Thin wires lie across a comb bar behind a wire board, and their ends need support beyond the bar's rear edge. Measure forward from that edge.

- The bar has 20 slots, 3.5 mm wide at 13 mm pitch. The board's own slots continue them, with floors 1.5 mm higher; the wires should lie level across both.
- From 7.5 to 15 mm the bar is cut down to the slots' floor, over a length of 260.4 mm with 2.7 mm corners. Seven M2.5 threads lie there, 11.25 mm from the edge and 39 mm apart, midway between slots.
- A rubber strip stands across the slots between 4.4 and 7.4 mm. It has an opening 3.2 x 1.5 mm at each slot, to be entered from the front.
- Wire ends need about 10 mm of support behind the bar.
- A thumb may press with 50 N near the end of any one support.

Twenty loose supports would mean twenty fixings, so I join them into one flat comb: a spine with 20 fingers, cut by laser from 1.5 mm strip. That thickness brings the wires level with the board's slots.

Each finger is 3.2 mm wide, to lie in its slot with 0.15 mm either side, and stands out 11 mm. The thumb acts 10 mm beyond the bar, where the slot's floor stops supporting the finger: 500 N·mm on a section modulus of 1.2 mm³ is 417 MPa. Mild steel would stay bent. Hard spring steel returns.

The round finger tips find the rubber strip's openings as the whole row slides in from the front. The spine is 7.3 mm wide and 260 mm long, and lies in the cut-down part of the bar with 0.2 mm of play. Seven 2.9 mm holes between the fingers take the screws, so no head lies under a wire. The row is blackened after cutting.

The part in CadQuery (millimetres):

```python
"""Finger row."""

import cadquery as cq

CLEAR = {2.5: 2.9, 3: 3.4, 4: 4.5, 5: 5.5, 6: 6.6}
SHEET = 1.5
SLOT_COUNT = 20
SLOT_PITCH = 13
SLOT_YS = [(k - (SLOT_COUNT - 1) / 2) * SLOT_PITCH for k in range(SLOT_COUNT)]
COMB_W = 15
TOOTH_W = 7.5
FINGER_W, FINGER_OUT, SPINE_L, SPINE_PLAY, SPINE_R = 3.2, 11, SLOT_COUNT * SLOT_PITCH, 0.2, 2.7
SPINE_SCREWS = [((TOOTH_W + COMB_W) / 2, k * SLOT_PITCH) for k in (-9, -6, -3, 0, 3, 6, 9)]

spine_w = COMB_W - TOOTH_W - SPINE_PLAY
spine = (
    cq.Workplane("XY")
    .box(spine_w, SPINE_L, SHEET, centered=(False, True, False))
    .edges("|Z")
    .fillet(SPINE_R)
    .translate((COMB_W - spine_w, 0, 0))
)

reach = FINGER_OUT + COMB_W - 1
fingers = (
    cq.Workplane("XY")
    .pushPoints([(reach / 2 - FINGER_OUT, y) for y in SLOT_YS])
    .slot2D(reach, FINGER_W)
    .extrude(SHEET)
)

screws = cq.Workplane("XY").pushPoints(SPINE_SCREWS).circle(CLEAR[2.5] / 2).extrude(SHEET)

result = spine.union(fingers).cut(screws)
```
